- Shaft of a servo motor, 3,000 a year.
- Stations in mm from the mounting face, rearward positive:
  - Pinion: keyless pressed shank, 14 across and 27 long, shoulder at -24, central M8 screw.
  - Seal lip on 28 mm, between -15 and -8.
  - Bearing, bore 30, -2 to 14; circlip ahead of it.
  - Rotor core with balance rings, bore 36, 31 to 133; key tongue 5.9 wide and 1.5 high on the sheets, 37 to 127.
  - Brake hub, bore 25, 136 to 156; key 8 x 7 x 18; circlip behind.
  - Bearing, bore 20, 184 to 198.
  - Resolver rotor, bore 12, 203.2 to 219.2; key 2 x 2 x 8 in line with the tongue; clamped by a cap with a 2 mm spigot and an M4 screw.
- Core, hub, rear bearing and resolver go on from the rear.
- 30 N m peak, with 2,100 N sideways at -24.
- About 120 °C; gear oil at the front.

Everything from the core back slides on from the rear, so the diameters fall that way: 36.05, 25.04, 20.01 and 11.99 mm. Between hub and rear bearing the shaft drops to 24.9, so the hub moves freely until it reaches its shrink seat. A 42 mm collar stops the core at 31.

The side load bends the shaft most at the front bearing's centre: 2,100 × 30 / 2,640 mm³ = 24 MPa. That is low for quenched and tempered 42CrMo4, even with notches. The pinion's bore is 28 mm deep, with a relief groove at the bottom for the grinding wheel.

It is turned from bar. The seal track is induction-hardened, and the outer seats are ground in one set-up so that they share an axis. The keyways for core and resolver are cut on the same side, which ties the resolver's angle to the magnets. The tail ends 0.5 mm short of the cap's spigot, so the cap clamps the resolver and not the shaft.

The part in OpenSCAD (millimetres):

```openscad
// Shaft.

$fn = 96;
eps = 0.01;

M4 = [4, 0.7, 3.3];  // thread, pitch, core
M8 = [8, 1.25, 6.8];
M4_DEPTH = 10.5;
SEAL = [28, 52, 7];  // DIN 3760
X_SEAL = -8;  // its shoulder
FRONT_BEARING = [30, 62, 16];  // 6206
X_FRONT_BEARING = -2;
X_KEEPER = X_FRONT_BEARING + FRONT_BEARING[2];
STACK_L = 90;
X_STACK = 37;
CORE_BORE = 36;
TONGUE_W = 6;  // the sheets' key
TONGUE_H = 1.5;
BALANCE_T = 6;
X_TIP = -24;
STUB_D = 25;
STUB_L = 6.5;
PINION_BORE = 14;  // H7 for the pinion's shank, then M8 for its screw
PINION_DEPTH = 28;
PINION_THREAD = 16;
PINION_RELIEF = [14.6, 2];  // run-out for the wheel: diameter, width
CORE_SEAT_D = CORE_BORE + 0.05;
COLLAR_D = 42;
HUB_SEAT_D = 25;
TAIL_D = 12;
BEARING_FIT = 0.01;  // k5 under the bearings
HUB_GRIP = 0.04;  // the hub is shrunk on
TAIL_PLAY = 0.01;  // the resolver slides on
KEY = [8, 7, 18];  // DIN 6885, keyways N9 in the shaft and JS9 in the hub
KEY_DEPTH = 4;
RESOLVER_KEY = [2, 2, 8];  // in line with the rotor sheets' tongues, so it clocks the resolver to the magnets
RESOLVER_KEY_DEPTH = 1.2;
FRONT_CLIP = [28.6, 1.5];  // DIN 471 30: groove, thickness
HUB_CLIP = [23.9, 1.2];  // DIN 471 25
X_HUB = 136;
HUB_L = 20;
REAR_BEARING = [20, 47, 14];  // 6204
X_REAR_BEARING = 184;
RESOLVER = [37, 16, 33];  // size 15: outside, length, step for the clamp ring
X_RESOLVER = 203;
RESOLVER_SET_BACK = 0.2;  // of its rotor, which the wave washer and the warm housing bring forward again
CAP_SPIGOT_L = 2;
CAP_GAP = 0.5;

X_COLLAR = X_STACK - BALANCE_T;
X_CORE_END = X_STACK + STACK_L + BALANCE_T;
X_RESOLVER_ROTOR = X_RESOLVER + RESOLVER_SET_BACK;
X_CAP = X_RESOLVER_ROTOR + RESOLVER[1];
X_TAIL = X_CAP - CAP_SPIGOT_L - CAP_GAP;
X_KEY = X_HUB + HUB_L / 2;
X_RESOLVER_KEY = X_RESOLVER_ROTOR + 2 + RESOLVER_KEY[2] / 2;
X_HUB_END = X_HUB + HUB_L;
FRONT_SEAT_D = FRONT_BEARING[0] + BEARING_FIT;
REAR_SEAT_D = REAR_BEARING[0] + BEARING_FIT;
HUB_FIT_D = HUB_SEAT_D + HUB_GRIP;
HUB_WAY_D = HUB_SEAT_D - 0.1;
RESOLVER_SEAT_D = TAIL_D - TAIL_PLAY;
X_REAR_SEAT_END = X_REAR_BEARING + REAR_BEARING[2] + 1;
X_FLOOR = X_TIP + PINION_DEPTH;

// Outlines as [diameter, z]
SHAFT_FRONT = [
    [STUB_D - 1.6, X_TIP], [STUB_D, X_TIP + 0.8], [STUB_D, X_TIP + STUB_L],
    [SEAL[0] - 1.4, X_TIP + STUB_L], [SEAL[0], X_TIP + STUB_L + 2], [SEAL[0], X_SEAL + 0.6],
    [FRONT_SEAT_D, X_SEAL + 2.2], [FRONT_SEAT_D, X_KEEPER],
    [37, X_KEEPER], [37, X_COLLAR - 8], [COLLAR_D, X_COLLAR - 4], [COLLAR_D, X_COLLAR]
];
SHAFT_REAR = [
    [TAIL_D - 1, X_TAIL], [RESOLVER_SEAT_D, X_TAIL - 0.8], [RESOLVER_SEAT_D, X_RESOLVER_ROTOR],
    [17, X_RESOLVER_ROTOR], [17, X_REAR_SEAT_END],
    [REAR_SEAT_D - 1, X_REAR_SEAT_END], [REAR_SEAT_D, X_REAR_SEAT_END - 1], [REAR_SEAT_D, X_REAR_BEARING],
    [HUB_SEAT_D - 0.6, X_REAR_BEARING], [HUB_WAY_D, X_REAR_BEARING - 0.8], [HUB_WAY_D, X_HUB_END],
    [HUB_FIT_D, X_HUB_END - 0.8], [HUB_FIT_D, X_HUB],
    [32, X_HUB], [32, X_CORE_END + 1],
    [CORE_SEAT_D - 1, X_CORE_END + 1], [CORE_SEAT_D, X_CORE_END], [CORE_SEAT_D, X_COLLAR]
];
SHAFT_BORE = [
    [PINION_BORE + 2, X_TIP], [PINION_BORE, X_TIP + 1], [PINION_BORE, X_FLOOR - PINION_RELIEF[1]],
    [PINION_RELIEF[0], X_FLOOR - PINION_RELIEF[1]], [PINION_RELIEF[0], X_FLOOR]
];
FRONT_CLIP_GROOVE = [FRONT_CLIP[0], X_FRONT_BEARING - FRONT_CLIP[1] - 0.1, X_FRONT_BEARING];
HUB_CLIP_GROOVE = [HUB_CLIP[0], X_HUB_END + 0.1, X_HUB_END + HUB_CLIP[1] + 0.2];
TONGUE_FLOOR = CORE_BORE / 2 - TONGUE_H - 0.3;
KEY_FLOOR = HUB_SEAT_D / 2 - KEY_DEPTH;
RESOLVER_KEY_FLOOR = TAIL_D / 2 - RESOLVER_KEY_DEPTH;
CENTRE_D = 6.7;  // centre hole in the tail, DIN 332 D with M4

function rise(length, angle) = length * tan(angle);
function reversed(list) = [for (i = [len(list) - 1 : -1 : 0]) list[i]];

// Solid of revolution about z, from [diameter, z].
module turned(outline) {
    rotate_extrude()
        polygon([for (p = outline) [p[0] / 2, p[1]]]);
}

module ring(outside, bore, z0, z1) {
    turned([[bore, z0], [outside, z0], [outside, z1], [bore, z1]]);
}

// Blind tapped hole from z = 0 upwards: thread, run-out and drill point.
module tapped(thread, depth) {
    size = thread[0];
    core = thread[2];
    drill = depth + 2 * thread[1];
    turned([[0, -eps], [size, -eps], [size, depth], [core, depth], [core, drill],
            [0, drill + rise(core / 2, 20)]]);
}

// Round-ended keyway on the +y side, between the centres of its ends.
module keyway(z0, z1, width, level) {
    hull()
        for (z = [z0, z1])
            translate([0, level, z])
                rotate([-90, 0, 0])
                    cylinder(d = width, h = KEY[1]);
}

module key_slot(key, z, level) {
    reach = (key[2] - key[0]) / 2;
    keyway(z - reach, z + reach, key[0], level);
}

difference() {
    turned(concat(
        [[0, X_FLOOR]], reversed(SHAFT_BORE), SHAFT_FRONT, reversed(SHAFT_REAR),
        [[CENTRE_D, X_TAIL], [0, X_TAIL - rise(CENTRE_D / 2, 60)]]
    ));

    translate([0, 0, X_FLOOR])
        tapped(M8, PINION_THREAD);
    translate([0, 0, X_TAIL])
        mirror([0, 0, 1])
            tapped(M4, M4_DEPTH);

    for (groove = [FRONT_CLIP_GROOVE, HUB_CLIP_GROOVE])
        ring(COLLAR_D, groove[0], groove[1], groove[2]);

    key_slot(KEY, X_KEY, KEY_FLOOR);
    key_slot(RESOLVER_KEY, X_RESOLVER_KEY, RESOLVER_KEY_FLOOR);
    keyway(X_STACK, X_HUB, TONGUE_W, TONGUE_FLOOR);
}
```
